A small servo's plastic case has two joints that must stay tight under 1 m of water. Each joint needs one seal, the same for both.

- The seal goes round a lip of 21.2 x 11.2 mm with 0.85 mm corners, and stands on a flat ledge at least 0.55 mm wide outside that lip.
- The cover closes until its rim is 0.3 mm above the ledge and the floor of its seat 0.7 mm above it; hard stops set these heights.
- The cover's seat is a hollow 0.4 mm deep, 0.55 mm wide at its mouth and 0.36 mm at its floor, measured from the lip.
- It is put round the lip before the cover goes on.
- The case may be opened for service and closed again.
- 100,000 a year.

The room is taller than it is wide, and that settles the section. A round cord thick enough to be squeezed at 0.7 mm would not fit on a 0.55 mm ledge, and one that fits the ledge would not reach the cover. So the section is an upright oval, 0.45 mm wide and 0.95 mm high. Closing the joint squeezes it by 0.25 mm, or 26%. It then averages 0.48 mm in width, still inside the ledge, and its narrow top enters the hollow's floor.

The loop is moulded to the lip's own outline, 21.2 x 11.2 mm inside, so it sits on the lip without being stretched and without bunching at the corners.

Silicone is soft enough to close with little force and recovers when the case is opened. It is compression moulded in a groove parted at half the height, which puts the flash on the sides and leaves both sealing edges clean.

CAD program (CadQuery, mm):

```python
"""Gasket, unsqueezed. Its origin is in the middle of the loop at half its height, so the ledge is at z = -0.475."""

import cadquery as cq

LENGTH = 22.5
WIDTH = 12.5
CORNER_R = 1.5
SKIRT = 0.6
LIP_PLAY = 0.05
LIP_INSET = SKIRT + LIP_PLAY
GASKET_W = 0.45
GASKET_H = 0.95

# centre of the corner arcs
CORNER_X = LENGTH / 2 - CORNER_R
CORNER_Y = WIDTH / 2 - CORNER_R


def case_outline(inset=0.0):
    r = CORNER_R - inset
    return (
        cq.Workplane("XY")
        .moveTo(-CORNER_X, CORNER_Y + r)
        .lineTo(CORNER_X, CORNER_Y + r)
        .tangentArcPoint((r, -r))
        .lineTo(CORNER_X + r, -CORNER_Y)
        .tangentArcPoint((-r, -r))
        .lineTo(-CORNER_X, -CORNER_Y - r)
        .tangentArcPoint((-r, r))
        .lineTo(-CORNER_X - r, CORNER_Y)
        .tangentArcPoint((r, r))
        .close()
    )


inset = LIP_INSET - GASKET_W / 2
# the section stands at the start of the outline
gasket = (
    cq.Workplane("YZ", origin=(-CORNER_X, WIDTH / 2 - inset, 0))
    .ellipse(GASKET_W / 2, GASKET_H / 2)
    .sweep(case_outline(inset))
)

result = gasket
```
